One mooring cleat goes on the afterdeck of a 1:10 model submersible. It should look right at that scale and also hold the boat at a jetty by a thread up to 1.5 mm thick, pulling no more than 5 N.

The deck there is a flat, painted ABS skin, 1.55 mm thick, and must not be drilled. Nothing else stands within 20 mm of its centre. Expect wet hands, sunlight and the odd knock. Five boats a year, one cleat each.

With no holes allowed, the cleat needs a foot large enough to bond. I give it a plate of 18 x 6 mm with round ends, 1.2 thick: about 100 mm² of bond for a 5 N pull.

Two legs, 2.6 across and 9 apart, carry a bar 3 mm thick and 26 long, its axis 5 mm above the deck. Between plate and bar 2.3 mm stays open, so a 1.5 mm thread passes under. Each horn stands about 7 mm past its leg, enough to take turns, and its end is rounded by 1 mm so the thread slips off cleanly.

A pull at the bar bends the legs at the plate: 5 N x 3.8 mm / (2 x 1.73 mm³) = 5.5 MPa, low for a printing resin.

Details this small come out clean in resin, printed upright as one piece.

The model, in CadQuery:

```python
"""Cleat."""

import cadquery as cq

CLEAT_L = 26
CLEAT_D = 3
CLEAT_H = 5
CLEAT_LEGS = 9
CLEAT_PLATE = (18, 6, 1.2)

plate = cq.Workplane("XY").slot2D(*CLEAT_PLATE[:2]).extrude(CLEAT_PLATE[2])
legs = (
    cq.Workplane("XY")
    .rarray(CLEAT_LEGS, 1, 2, 1)
    .circle(CLEAT_D / 2 - 0.2)
    .extrude(CLEAT_H)
)
bar = (
    cq.Workplane("YZ", origin=(-CLEAT_L / 2, 0, CLEAT_H))
    .circle(CLEAT_D / 2)
    .extrude(CLEAT_L)
    .faces("<X or >X")
    .edges()
    .fillet(1)
)
cleat = plate.union(legs).union(bar)

result = cleat
```
